Lower half of a six-armed drone's hull. A separate inner frame carries the main loads; this half encloses it, braces it and keeps rain out. 200 a year.

Datum: hull axis, arm plane z = 0, nose +y, arms every 60° from +x.
- Upper half: meets it at z = 0.
- Wiring inside: reaches radius 228 at z = 0.
- Floor: outside at z = -72 on four leg fittings; inside, a flat plate of radius 154 is bonded on.
- Arm sockets: 57 mm diameter, shoulder at radius 418; M3 screws at radius 397, 45° below horizontal on both sides.
- Antenna clamp: needs an arm root of radius 45.5, 281 mm out.
- Floor holes: M4 at x ±84 and ±108, y ±66 and ±98; M3 at radius 63, at 30°, 150°, 210° and 330°; 9 mm at (0, -138) and (38, -116); 12 mm at (-78, 35).
- Antenna jacks: 6.5 mm holes in the undersides of the side arms at (315, -5) and (-315, 5).

The frame takes the loads, so this can be a thin skin. Polycarbonate is tough against knocks, and vacuum forming needs only a one-sided tool, which suits 200 a year. The tool is hollow, so it shapes the outside; the wall is modelled as an even 1.3 mm, though formed sheet thins where it draws deepest.

The hull is widest at z = 0, with radius 235, which clears the wiring and lets the half leave its tool without undercuts. From there it curves in to a flat floor of radius 155, just enough for the bonded plate.

Six half-round stubs run out to 418 mm. They keep radius 45.5 as far as 290 mm for the antenna clamp, then taper to 30 mm, which leaves the socket 0.2 mm of glue all round. R35 blends join stubs and hull, so that the sheet draws evenly into the corners. All holes are drilled afterwards in a jig: 3.4 mm for M3 and 4.5 mm for M4.

The model, in build123d:

```python
"""Body."""

import functools
import math
from build123d import *

def sin(degrees):
    return math.sin(math.radians(degrees))


def cos(degrees):
    return math.cos(math.radians(degrees))


def polar(radius, angle):
    return (radius * cos(angle), radius * sin(angle))


CLEAR = {2.5: 2.9, 3: 3.4, 4: 4.5}
BOND = 0.2  # glue line: structural epoxy between metals, tough two-part polyurethane on polycarbonate
ARM_ANGLES = (60, 120, 180, 240, 300, 0)  # in the order of the drone's six motors
DIAGONALS = (45, 135, 225, 315)
WALL = 1.3
FLOOR_Z, SEAM_Z, RIM_Z = -72, 68, 70.5
SEAM_R, LEDGE_R, RIM_R, HATCH_R, RIM_BLEND = 205, 202, 198, 183, 3
HULL, HULL_SLOPES = [(155, FLOOR_Z), (195, -61), (224, -34), (235, 0), (227, 38), (SEAM_R, SEAM_Z)], (0, 30, 58, 90, 116, 133)
STUB_ROOT_R, STUB_TIP_R, STUB_END, STUB_BLEND = 45.5, 30, 418, 35
STUB = [(290, STUB_ROOT_R), (342, 38.5), (394, STUB_TIP_R)]
EYELET_AT = polar(190.5, 295)
EYELET_D = 8
VENT_AT = (-78, 35)
VENT_D = 12
HINGE_SCREW_X = 9.5
FRAME_LEAF_Y = 194
LATCH_Z = 50
LATCH_SCREWS = (-8, 2)
BRACKET_ANGLES = (30, 150, 210, 330, 90, 270)  # the M3 floor holes lie at the first four
FLOOR_RING_R = 63
BOARD_HOLES = [polar(FLOOR_RING_R, a) for a in BRACKET_ANGLES[:4]]
SOCKET_SCREW_AT = 397
LEG_Y = 82
FITTING_X = 96
FITTING_BOLT = (12, 16)
GNSS_ANGLE = 240
GNSS_R = 281
CABLE_HOLE_D = 8
POST_CABLE_AT = (7.5, -9)
WHIP_ANGLES = (0, 180)
WHIP_R = 315
WHIP_TOP = -46.5
JACK_HOLE_D = 6.5
WHIP_Y = -5
LAMP_CABLE_Y = -138
PAYLOAD_CABLE_AT = (38, -116)
GROMMET_D = 9
FLOOR_CABLES = [(0, LAMP_CABLE_Y), PAYLOAD_CABLE_AT]
FLIP = Rot(180, 0, 0)


def hull_curve():
    return Edge.make_spline([Vector(*p) for p in HULL], [Vector(*polar(1, slope)) for slope in HULL_SLOPES])


def inset(curve, depth, steps=16):
    """Points and end tangents of the curve that runs that far to the left of the given one."""
    spots = [(curve @ (k / steps), curve % (k / steps)) for k in range(steps + 1)]
    return [(p.X - t.Y * depth, p.Y + t.X * depth) for p, t in spots], [(t.X, t.Y) for _, t in (spots[0], spots[-1])]


def tail_plane(curve, z):
    """The plane that touches the shell at the tail at that height: y runs up the shell, z points out of it."""
    low, high = 0, 1
    for _ in range(30):
        middle = (low + high) / 2
        low, high = (middle, high) if (curve @ middle).Y < z else (low, middle)
    point, tangent = curve @ low, curve % low
    return Plane((0, -point.X, point.Y), x_dir=(1, 0, 0), z_dir=(0, -tangent.Y, -tangent.X))


LATCH_PLANE = tail_plane(hull_curve(), LATCH_Z)
FITTING_PLACES = [Rot(0, 0, turn) * Pos(FITTING_X, side * LEG_Y, 0) for turn in (0, 180) for side in (1, -1)]
FITTING_HOLES = [(i * FITTING_BOLT[0], j * FITTING_BOLT[1]) for i in (-1, 1) for j in (-1, 1)]
FLOOR_BOLTS = [(place * Pos(*hole)).position for place in FITTING_PLACES for hole in FITTING_HOLES]


def radial(at, radius, turns=DIAGONALS):
    """Four places round an arm, so many degrees off the vertical, with z pointing out."""
    return [Pos(at, 0, 0) * Rot(turn, 0, 0) * Pos(0, 0, radius) for turn in turns]


def hull_section(wall):
    """Half the hull, less a wall, with the ledge for the lid's edge and the raised rim."""
    points, tangents = inset(hull_curve(), wall)
    shoulder = (SEAM_R - wall * math.tan(math.radians(180 - HULL_SLOPES[-1]) / 2), SEAM_Z - wall)
    slip = wall * math.tan(math.atan2(RIM_Z - SEAM_Z, LEDGE_R - RIM_R) / 2)
    with BuildSketch() as section:
        with BuildLine():
            Spline(*points[:-1], shoulder, tangents=tangents)
            Polyline(shoulder, (LEDGE_R - slip, SEAM_Z - wall), (RIM_R - slip, RIM_Z - wall), (0, RIM_Z - wall), (0, points[0][1]), points[0])
        make_face()
        for corner, radius in ((shoulder, RIM_BLEND - wall), ((LEDGE_R, SEAM_Z - wall), RIM_BLEND + wall), ((RIM_R, RIM_Z - wall), RIM_BLEND - wall)):
            fillet(section.vertices().sort_by_distance(corner)[0], radius)
    return section.sketch


def stub_section(wall, end):
    """The lower half of a stub along x, less a wall."""
    taper = Edge.make_spline([Vector(x, -r) for x, r in STUB], [Vector(1, 0), Vector(1, 0)])
    points, tangents = inset(taper, wall, 8)
    with BuildSketch() as section:
        with BuildLine():
            Spline(*points, tangents=tangents)
            Polyline(points[-1], (end, points[-1][1]), (end, 0), (HULL[0][0], 0), (HULL[0][0], points[0][1]), points[0])
        make_face()
    return section.sketch


def stub_form(wall, end):
    section = stub_section(wall, end)
    with BuildPart() as stub:
        revolve(Plane.XZ * section, Axis.X)
    return stub.part


@functools.cache
def skin(wall, end):
    """Hull and six stubs as one solid, less a wall; the stubs reach to end."""
    between_stubs = Plane.XZ.rotated((0, 0, 30))
    section, stub = hull_section(wall), stub_form(wall, end)
    with BuildPart() as shell:
        revolve(between_stubs * section, Axis.Z)
        with PolarLocations(0, 6):
            add(stub)
        fillet(shell.edges(Select.NEW), STUB_BLEND + wall)
    return shell.part


HINGE_HOLES = [(side * HINGE_SCREW_X, FRAME_LEAF_Y) for side in (1, -1)]


def body_holes(side):
    """Each hole of the upper (1) or lower (-1) half: its place on the outside, with z pointing out, and its diameter."""
    holes = [(Rot(0, 0, a) * place, CLEAR[3]) for a in ARM_ANGLES for place in radial(SOCKET_SCREW_AT, STUB_TIP_R)]
    holes += [(Pos(p.X, p.Y, FLOOR_Z) * FLIP, CLEAR[4]) for p in FLOOR_BOLTS]
    holes += [(Pos(x, y, FLOOR_Z) * FLIP, CLEAR[3]) for x, y in BOARD_HOLES]
    holes += [(Pos(x, y, FLOOR_Z) * FLIP, GROMMET_D) for x, y in FLOOR_CABLES] + [(Pos(*VENT_AT, FLOOR_Z) * FLIP, VENT_D)]
    holes += [(Pos(x, y, RIM_Z), CLEAR[2.5]) for x, y in HINGE_HOLES]
    holes += [(LATCH_PLANE.location * Pos(0, y), CLEAR[2.5]) for y in LATCH_SCREWS]
    holes += [(Rot(0, 0, a) * Pos(WHIP_R, WHIP_Y, WHIP_TOP + 2) * FLIP, JACK_HOLE_D) for a in WHIP_ANGLES]
    holes += [(Pos(*EYELET_AT, RIM_Z), EYELET_D + BOND), (Rot(0, 0, GNSS_ANGLE) * Pos(GNSS_R, 0, STUB_ROOT_R - 1) * Pos(*POST_CABLE_AT), CABLE_HOLE_D)]
    return [(place, d) for place, d in holes if side * place.position.Z > 0]


side = -1

outside, room, holes = skin(0, STUB_END), skin(WALL, STUB_END + 2), body_holes(side)
with BuildPart() as half:
    add(outside)
    add(room, mode=Mode.SUBTRACT)
    split(bisect_by=Plane.XY, keep=Keep.TOP if side > 0 else Keep.BOTTOM)
    if side > 0:
        with Locations((0, 0, RIM_Z)):
            Cylinder(HATCH_R, 4 * WALL, mode=Mode.SUBTRACT)
    for d in sorted({d for _, d in holes}):
        with Locations(*[place for place, size in holes if size == d]):
            Cylinder(d / 2, 8, mode=Mode.SUBTRACT)

result = half.part
```
